Two of these on the station's tower charge a robotic mower, 60,000 a year. Measure from the tower's front face.

The plastic wall there is 4.5 mm thick, with a 5.2 mm hole. Inside, a ring terminal 0.75 mm thick for an M5 stud must be clamped between metal only, so that the plastic can creep without loosening the joint.

The docked mower grips the pin with two sprung jaws, made for a round of 6 mm. They pinch it 47 mm out; the head of their screw is 72 mm out. The mower doesn't always stop at the same place.

The pin carries 2.2 A at 21 V. A badly aimed mower may press sideways on its tip with 50 N. It stands in rain and wet grass, and the jaws wipe it several times a day.

The sideways push sets the strength. With the tip 62 mm out, 50 N bends the 6 mm round at its collar with about 140 MPa, and 304 yields near 205 MPa. It also resists rain and the wiping jaws.

At 62 mm the pin passes the pinch by 15 mm and stays 10 mm short of the screw behind it, so the mower may stop early or late. The tip is rounded by 2 mm to part the jaws.

I head it from 6 mm wire: the stud is extruded, the collar upset and the M5 thread rolled, where turning would waste most of a 10 mm bar. The collar, 10 x 2.5 mm, bears on the tower's face. While the nuts are tight, its 5 mm lever turns the sideways push into about 620 N of pull in the stud, some 44 MPa. The stud is 18 mm long, enough for the wall, a washer and two nuts with the terminal between them.

The part in CadQuery (millimetres):

```python
"""Charging pin. Own z from the collar's seat toward the tip."""

import cadquery as cq

PIN_D = 6
TOWER_X = (-477, -432)
PIN_COLLAR = (10, 2.5)
PIN_STUD = (5, 18)
PIN_TIP = -370


(collar_d, collar_h), (thread, stud), length = PIN_COLLAR, PIN_STUD, PIN_TIP - TOWER_X[1]

pin = (
    cq.Workplane("XY")
    .circle(collar_d / 2)
    .extrude(collar_h)
    .faces(">Z").edges().fillet(0.5)
    .faces(">Z").workplane()
    .circle(PIN_D / 2)
    .extrude(length - collar_h)
    .faces(">Z").edges().fillet(2)
    .faces("<Z").workplane()
    .circle(thread / 2)
    .extrude(stud)
    .faces("<Z").edges().chamfer(0.4)
)

result = pin
```
